In a small gripper two identical jaws, turned half a turn to each other, slide in opposite directions in one channel. Heights are from the channel's floor; sideways distances from the piston axis.

- Channel: 16 mm wide, shared equally, 30.6 mm long, 11 mm deep. A rib on the jaw's side stands 1.4 mm proud from height 4.5 to 8.4.
- Travel 5.5 mm outward. Total play 0.02 mm per sliding fit.
- Drive: a hook 2.98 mm wide, reaching 3.5 mm into the jaw from the seam, slanted 47.7° from the piston axis, away from the finger. Closed, its centre line crosses that axis at height −2.8. Its tip is at height 3.7 closed and 8.7 open. At assembly the jaw slides in endways over the tip at height 0.7.
- Finger: centred on the seam, 8 mm wide, inner face 7.45 mm from the axis when closed, tip at 28.8. Two M3, 4 and 11 mm below the tip.
- Loads: 27 N grip; 180 N lengthwise; 4 N m along the travel, 2.5 N m across.
- IP40 toward the front. 1,600 a year.

The 4 N m moment calls for a long guide, so the jaw is a 35 mm bar that keeps 28.6 mm in the channel even when open. It is milled from 16MnCr5, case-hardened, and ground where it slides and grips.

A groove 4.2 mm wide and 1.5 mm deep clears the rib and leaves a flange 4.48 mm high beneath it. The head reaches 4 mm over the other jaw, with 0.1 mm of clearance, to put the finger on the seam. The finger is 5 mm thick: the half of its root above its own bar has a modulus of 4 × 5² / 6 = 16.7 mm³, so even alone it takes the full 4 N m at 240 MPa.

The hook's slot is 3 mm wide and 3.6 mm deep. It stops 0.8 mm under the front face, which shuts it against dirt, and its end is widened so the grinding point runs free of both flanks. A rebate 0.9 mm high lets the jaw pass over the hook's tip at assembly.

The model, in FreeCAD:

```python
"""Jaw: X from the middle of its finger toward the piston axis, which lies at X = 9.95 with the jaws closed; Y from the seam into its own half of the channel; Z from the channel's floor to the front."""

from math import atan, cos, degrees, radians, sin
import FreeCAD as App
import Part
from FreeCAD import Vector

JAW_STROKE = 5.5
PISTON_STROKE = 5
RATIO = JAW_STROKE / PISTON_STROKE
RAMP = degrees(atan(RATIO))  # of hooks and slots, from the piston's axis
GAP_CLOSED = 14.9
GAP = 20.9
JAW_OPENED = (GAP - GAP_CLOSED) / 2
PISTON_MOVED = JAW_OPENED / RATIO
EDGE = 0.3  # chamfer on edges and lead-ins
MOUTH = 0.25  # chamfer at a tapped hole
PLAY = 0.02  # in all, across each ground fit; the pair of jaws is ground to suit its channel
CLEAR = 0.1  # where faces pass without bearing
GUIDE_FLOOR = 38.5
GUIDE_W = 16
FLANGE_ROOM = 4.5
RECESS_DEPTH = 2
JAW_L, JAW_H = 35, 11.5
SEAM, JAW_T, JAW_FOOT = PLAY / 4, GUIDE_W / 2 - PLAY / 4, PLAY / 2  # its inner, outer and rear face
HEAD_L, HEAD_H = 12.5, 2.3
FINGER_T, FINGER_W, FINGER_L = 5, 8, 15
FINGER_M, FINGER_FIRST, FINGER_PITCH = 3, 4, 7  # 2 x M3 for the user's fingers
JAW_GROOVE_FROM = FLANGE_ROOM - PLAY / 2
JAW_GROOVE_W, JAW_GROOVE_DEPTH = 4.2, 1.5
SHOULDER = JAW_H + HEAD_H
TIP = SHOULDER + FINGER_L
RAMP_W, RAMP_WALL = 3, 0.8  # slanted slot, and the wall that shuts it toward the nose for IP40
RAMP_END = JAW_H - RAMP_WALL - RAMP_W / 2  # middle of its rounded end
RUN_OUT = 0.9  # that end is so much longer than wide, and frees the grinding point from both flanks
RAMP_LIP = 0.2  # blunts the slot's acute edge
ENTRY_H = 0.9  # rebate from the far end to the slot, which passes over the hook's tip as the jaw goes in
ROD_L = 17.5
COLLAR_L = 4
WEDGE_T = 7
HOOK_FROM = ROD_L + COLLAR_L
NECK_H = 2.7
CROSS_AT = HOOK_FROM + NECK_H
RAMP_FLOOR = WEDGE_T / 2 + CLEAR  # of the jaw's slot, from the seam
PISTON_L = 7
SOCKET_DEPTH = 3
RING_T = 1
CAP_AT = RECESS_DEPTH + RING_T
CAP_T = 4
BOSS_H = 0.5
PISTON_AT = CAP_AT + CAP_T + BOSS_H + PISTON_MOVED
WEDGE_AT = PISTON_AT + PISTON_L - SOCKET_DEPTH
FINGER_X = (GAP + FINGER_T) / 2
RAMP_X = FINGER_X - RATIO * (WEDGE_AT + CROSS_AT - GUIDE_FLOOR)  # the slot's centre line at the jaw's Z = 0


def chamfered_hole(d, depth, start, direction, mouth=MOUTH):
    """A through thread at its major diameter, with a chamfered mouth at each end."""
    r = d / 2
    hole = Part.makeCylinder(r, depth, start, direction)
    near = Part.makeCone(r + mouth, r, mouth, start, direction)
    far = Part.makeCone(r, r + mouth, mouth, start + direction * (depth - mouth), direction)
    return hole.multiFuse([near, far])


def upright_edges(shape):
    return [e for e in shape.Edges if e.BoundBox.ZLength > 1]


def top_edges(shape):
    top = shape.BoundBox.ZMax
    return [e for e in shape.Edges if e.BoundBox.ZMin > top - 0.01]


def on_ramp(x0, z0, offset, z):
    """The point at z that lies so far to the right of a line at the ramp angle through (x0, z0)."""
    return Vector(x0 + RATIO * (z - z0) + offset / cos(radians(RAMP)), SEAM, z)


def on_slot(offset, z):
    return on_ramp(RAMP_X, 0, offset, z)


def slot_end(offset):
    """The point so far to the right of the middle of the slot's end, square to the slot."""
    return on_slot(offset, RAMP_END - offset * sin(radians(RAMP)))


# Bar, with a lead-in at each end
bar = Part.makeBox(JAW_L, JAW_T - SEAM, JAW_H - JAW_FOOT, Vector(-HEAD_L / 2, SEAM, JAW_FOOT))
bar = bar.makeChamfer(EDGE, [e for e in upright_edges(bar) if e.CenterOfMass.x > 0 or e.CenterOfMass.y > JAW_T / 2])

# Head, which reaches over the other jaw
head = Part.makeBox(HEAD_L, JAW_T + FINGER_W / 2, HEAD_H, Vector(-HEAD_L / 2, -FINGER_W / 2, JAW_H))
head = head.makeChamfer(EDGE, upright_edges(head))
head = head.makeChamfer(EDGE, [e for e in top_edges(head) if e.CenterOfMass.y > -FINGER_W / 2 + 0.01])
jaw = bar.fuse(head).removeSplitter()
jaw = jaw.cut(Part.makeBox(HEAD_L, FINGER_W, CLEAR, Vector(-HEAD_L / 2, SEAM - FINGER_W, JAW_H)))

# Finger
finger = Part.makeBox(FINGER_T, FINGER_W, FINGER_L, Vector(-FINGER_T / 2, -FINGER_W / 2, SHOULDER))
finger = finger.makeChamfer(EDGE, upright_edges(finger))
finger = finger.makeChamfer(EDGE, top_edges(finger))
jaw = jaw.fuse(finger).removeSplitter()

# Threads through the finger
for z in (TIP - FINGER_FIRST, TIP - FINGER_FIRST - FINGER_PITCH):
    jaw = jaw.cut(chamfered_hole(FINGER_M, FINGER_T, Vector(-FINGER_T / 2, 0, z), Vector(1, 0, 0)))

# Groove for the body's rib
jaw = jaw.cut(
    Part.makeBox(
        JAW_L, JAW_GROOVE_DEPTH, JAW_GROOVE_W, Vector(-HEAD_L / 2, JAW_T - JAW_GROOVE_DEPTH, JAW_GROOVE_FROM)
    )
)

# Slanted slot for the hook, with its run-out, its blunt lip and the rebate; the rest of the inner face bears on the other jaw
inward = Vector(0, RAMP_FLOOR - SEAM, 0)
lip = on_slot(RAMP_W / 2, ENTRY_H + RAMP_LIP)
far_x = RAMP_X + JAW_L / 2
ramp = Part.makePolygon([
    on_slot(-RAMP_W / 2, 0),
    Vector(far_x, SEAM, 0),
    Vector(far_x, SEAM, ENTRY_H),
    Vector(lip.x, SEAM, ENTRY_H),
    lip,
    slot_end(RAMP_W / 2),
    slot_end(-RAMP_W / 2),
    on_slot(-RAMP_W / 2, 0),
])
jaw = jaw.cut(Part.Face(ramp).extrude(inward))

middle = slot_end(0)
r = RAMP_W / 2
a = middle + Vector(-RUN_OUT / 2, 0, -r)
b = middle + Vector(RUN_OUT / 2, 0, -r)
c = middle + Vector(RUN_OUT / 2, 0, r)
d = middle + Vector(-RUN_OUT / 2, 0, r)
run_out = Part.Wire([
    Part.LineSegment(a, b).toShape(),
    Part.Arc(b, middle + Vector(RUN_OUT / 2 + r, 0, 0), c).toShape(),
    Part.LineSegment(c, d).toShape(),
    Part.Arc(d, middle - Vector(RUN_OUT / 2 + r, 0, 0), a).toShape(),
])
jaw = jaw.cut(Part.Face(run_out).extrude(inward))

result = jaw.removeSplitter()
Part.show(result)
```
